- Job: when a 13 g toy quadcopter flies into a flat wall, the wall must touch this part and not the propellers.
- Datum: craft centre, floor at z = 0, millimetres.
- Propellers: four discs of 31 diameter at x, y = ±16.65, turning at z = 22.6.
- It is carried by four round motor caps on the same axes, radius 3.75, from a shoulder at z = 17.3 up to z = 19.7. Each cap has two windows, 1.3 wide and open up to z = 18.6, square to the craft's diagonal.
- An arm runs into each cap from the craft's centre. It is just under 5 wide at the shoulder's height, narrows upward, and ends at about z = 18.2.
- Whole craft: within 80 x 80, 30 high.
- Worst load: a fall of 1 m, 0.13 J, taken on one corner.
- It must come off without tools once the propellers are off.
- 200,000 a year. The shop's tools open in a straight line.

A knock on one corner should spread, so the guard is one clover-shaped rim, moulded in PA6, which bends and comes back. The rim is 0.8 mm thick and 1.5 mm high. Its lobes have an 18.35 mm radius, which leaves 2 mm to the discs and makes the craft 70 mm wide.

The lobes rise to 27 mm. A craft flying at a wall leans toward it, so a high rim leads. In return, a thin edge at blade height can pass beneath.

Four collars spring over the caps. Each spans 270° and stays open where the arm comes in. Two barbs reach just under 0.5 mm into the cap's windows; their sloping upper faces let go under a firm pull.

Two struts a collar run out below the blades, then crank up past the tips with about 1.1 mm to spare. They stand 30° either side of the diagonal.

The model, in FreeCAD:

```python
"""Propeller guard."""

import math
import FreeCAD as App
import Part
from FreeCAD import Vector

WIDTH = 70
PITCH = 33.3
REACH = PITCH / math.sqrt(2)
ARMS = {"front left": 315, "front right": 225, "rear right": 135, "rear left": 45}
SHOULDER_Z = 17.3
CAP_WINDOW_Z = 18.6
LOBE_R = (WIDTH - PITCH) / 2
RIM_T, RIM_H, RIM_EDGE_R, CUSP_R = 0.8, 1.5, 0.25, 1.2
RIM_TOP = [(16, 22.2), (30, 25.7), (43, 27.05)]  # distance from the craft's centre along the arm, height: each lobe rises toward its tip
COLLAR_R, COLLAR_T, COLLAR_H, COLLAR_SPAN = 3.78, 0.7, 2.2, 270
BARB_W, BARB_H = 1.0, 0.5
STRUT_ANGLE = 30
STRUT = [((4.0, 19.1), (4.0, 17.5)), ((15.1, 19.1), (16.0, 17.5)), ((16.6, 22.0), (17.9, 21.2)), ((17.05, 26.8), (18.15, 25.9))]  # inner and outer edge: radius, height
STRUT_WIDTHS = (0.7, 1.4, 1.15)  # inner edge, middle, outer edge
GUARD_PARTING_Z = (STRUT[0][0][1] + STRUT[0][1][1]) / 2

ORIGIN = Vector(0, 0, 0)
Z_AXIS = Vector(0, 0, 1)


def slab(points, width):
    """A profile of (x, height), extruded to both sides along y."""
    corners = [Vector(x, -width / 2, z) for x, z in points]
    return Part.Face(Part.makePolygon(corners + corners[:1])).extrude(Vector(0, width, 0))


def clover(inset):
    """One of the guard's four lobes in plan, from cusp to cusp round the arm on +x."""
    lobe_r, cusp_r = LOBE_R - inset, CUSP_R + inset
    lobe_centre = Vector(REACH, 0, 0)
    diagonal = Vector(1, 1, 0) / math.sqrt(2)
    cusp_centre = diagonal * (PITCH / 2 + math.sqrt((LOBE_R + CUSP_R) ** 2 - (PITCH / 2) ** 2))
    toward_cusp = (cusp_centre - lobe_centre) / (LOBE_R + CUSP_R)
    middle = diagonal + toward_cusp
    middle = middle / middle.Length

    # the cusp's rounding on +y: its end on the diagonal, its middle, and where it runs into the lobe
    left = [cusp_centre - diagonal * cusp_r, cusp_centre - middle * cusp_r, lobe_centre + toward_cusp * lobe_r]
    right = [Vector(p.x, -p.y, 0) for p in left]
    return Part.Face(Part.Wire([
        Part.LineSegment(ORIGIN, right[0]).toShape(),
        Part.Arc(right[0], right[1], right[2]).toShape(),
        Part.Arc(right[2], Vector(REACH + lobe_r, 0, 0), left[2]).toShape(),
        Part.Arc(left[2], left[1], left[0]).toShape(),
        Part.LineSegment(left[0], ORIGIN).toShape(),
    ]))


def rim_lobe():
    """A quarter of the rim, from cusp to cusp round the arm on +x."""
    height = Vector(0, 0, RIM_TOP[-1][1] + 1)
    wall = clover(0).extrude(height).cut(clover(RIM_T).extrude(height))

    upper = [Vector(u, -WIDTH / 2, z) for u, z in RIM_TOP]
    lower = [p - Vector(0, 0, RIM_H) for p in upper]
    band = Part.Face(Part.Wire([
        Part.Arc(upper[0], upper[1], upper[2]).toShape(),
        Part.LineSegment(upper[2], lower[2]).toShape(),
        Part.Arc(lower[2], lower[1], lower[0]).toShape(),
        Part.LineSegment(lower[0], upper[0]).toShape(),
    ])).extrude(Vector(0, WIDTH, 0))

    lobe = wall.common(band)
    top = max(lobe.Faces, key=lambda face: face.CenterOfMass.z)
    edges = [e for e in top.Edges if abs(abs(e.CenterOfMass.y) - e.CenterOfMass.x) > 0.01]
    return lobe.makeFillet(RIM_EDGE_R, edges)


def strut():
    """A cranked strut of six-sided section, from the collar to the rim."""
    sections = []
    for (r0, z0), (r1, z1) in STRUT:
        half = [Vector(r0 + (r1 - r0) * k / 2, w / 2, z0 + (z1 - z0) * k / 2) for k, w in enumerate(STRUT_WIDTHS)]
        points = [Vector(p.x, -p.y, p.z) for p in half] + half[::-1]
        sections.append(Part.makePolygon(points + points[:1]))
    return Part.makeLoft(sections, True, True)


def collar():
    """An open ring that springs over a motor cap, with two struts and two barbs, whose upper ramps let go under a pull."""
    r0, r1 = COLLAR_R, COLLAR_R + COLLAR_T
    z0, z1 = SHOULDER_Z, SHOULDER_Z + COLLAR_H
    e = RIM_EDGE_R
    m = e * (1 - math.sqrt(0.5))
    profile = Part.Face(Part.Wire([
        Part.LineSegment(Vector(r0, 0, z0), Vector(r1, 0, z0)).toShape(),
        Part.LineSegment(Vector(r1, 0, z0), Vector(r1, 0, z1 - e)).toShape(),
        Part.Arc(Vector(r1, 0, z1 - e), Vector(r1 - m, 0, z1 - m), Vector(r1 - e, 0, z1)).toShape(),
        Part.LineSegment(Vector(r1 - e, 0, z1), Vector(r0 + e, 0, z1)).toShape(),
        Part.Arc(Vector(r0 + e, 0, z1), Vector(r0 + m, 0, z1 - m), Vector(r0, 0, z1 - e)).toShape(),
        Part.LineSegment(Vector(r0, 0, z1 - e), Vector(r0, 0, z0)).toShape(),
    ]))
    profile.rotate(ORIGIN, Z_AXIS, -COLLAR_SPAN / 2)
    ring = profile.revolve(ORIGIN, Z_AXIS, COLLAR_SPAN)

    barb = slab([(COLLAR_R + 0.2, SHOULDER_Z + 0.05), (COLLAR_R + 0.2, CAP_WINDOW_Z), (COLLAR_R, CAP_WINDOW_Z), (COLLAR_R - BARB_H, GUARD_PARTING_Z),
                 (COLLAR_R - BARB_H, GUARD_PARTING_Z - 0.25), (COLLAR_R, SHOULDER_Z + 0.05)], BARB_W)
    ring = ring.multiFuse([barb.rotated(ORIGIN, Z_AXIS, angle) for angle in (90, 270)])
    return ring.multiFuse([strut().rotated(ORIGIN, Z_AXIS, angle) for angle in (STRUT_ANGLE, -STRUT_ANGLE)])


def make_guard():
    quarter = rim_lobe().fuse(collar().translated(Vector(REACH, 0, 0)))
    quarters = [quarter.rotated(ORIGIN, Z_AXIS, angle) for angle in ARMS.values()]
    return quarters[0].multiFuse(quarters[1:]).removeSplitter()


result = make_guard()
Part.show(result)
```
